A screw is wanted that closes the pivots of a folding hand tool and sets how stiffly they turn.

Datum: the handle's outer face, under the screw's head.
- The face is 2 mm aluminium, with a 6.0 mm hole that has two flats 5.3 mm apart.
- Inside the hole, a steel barrel starts 1 mm below the face. It is threaded M3, 6 mm deep.
- The screw pulls the stack together with about 600 N, and threadlocker holds the setting.
- A service bench turns it with a standard 2 mm hexagon key.
- The head may stand 3 mm proud and rides in a pocket, so it must not snag.

Each product takes four: 800,000 a year. It sees sweat, rain and rinsing.

The clamp force is modest for the thread: 600 N / 5.03 mm² = 119 MPa. Stainless 304 is therefore enough, and it needs no coating against sweat. It is cold headed with its socket, and the M3 thread is rolled.

The shank is 5.5 mm long. It engages 4.5 mm, one and a half diameters, and stops 1.5 mm short of the thread's end, so it can always be tightened further.

The head is 8.5 mm across, to bridge the 6 mm hole. Over that ring the aluminium sees only about 21 MPa. It is 1.8 mm high and falls as a dome to a 0.6 mm rim, which slides out of a pocket.

The socket is 2.05 mm across flats and 1.2 mm deep, which leaves 0.6 mm of head beneath it. Four round notches are milled in the dome's edge. They stop 0.55 mm above the underside, so the bearing face stays whole.

CAD program (OpenSCAD, mm):

```openscad
// Pivot screw.

$fn = 96;

THREAD = 3;
SCREW_L = 5.5;
HEAD_D = 8.5;
HEAD_TOP_D = 5.2;
HEAD_H = 1.8;
HEAD_RIM = 0.6;
HEAD_FILLET = 1;
HEAD_NOTCHES = 4;
HEAD_NOTCH_D = 2.5;
HEAD_NOTCH_AT = 4.5;
HEAD_NOTCH_Z = 0.55;
KEY = 2.05;  // socket for a 2 mm hexagon key, ISO 2936
KEY_DEPTH = 1.2;

eps = 0.01;

module pivot_head() {
    slope = atan2(HEAD_H - HEAD_RIM, (HEAD_D - HEAD_TOP_D) / 2);
    fillet_x = HEAD_TOP_D / 2 - HEAD_FILLET * tan(slope / 2);
    steps = 12;

    rotate_extrude()
        polygon(concat(
            [[0, 0], [HEAD_D / 2, 0], [HEAD_D / 2, HEAD_RIM]],
            [for (i = [0 : steps])
                let (a = 90 - slope * (1 - i / steps))
                [fillet_x + HEAD_FILLET * cos(a), HEAD_H - HEAD_FILLET + HEAD_FILLET * sin(a)]],
            [[0, HEAD_H]]
        ));
}

module thread() {
    translate([0, 0, -SCREW_L])
        cylinder(d = THREAD, h = SCREW_L + eps);
}

module socket() {
    translate([0, 0, HEAD_H - KEY_DEPTH])
        cylinder(d = KEY / cos(30), h = KEY_DEPTH + eps, $fn = 6);
}

module notches() {
    for (i = [0 : HEAD_NOTCHES - 1])
        rotate([0, 0, i * 360 / HEAD_NOTCHES])
            translate([HEAD_NOTCH_AT, 0, HEAD_NOTCH_Z])
                cylinder(d = HEAD_NOTCH_D, h = HEAD_H);
}

difference() {
    union() {
        pivot_head();
        thread();
    }
    socket();
    notches();
}
```
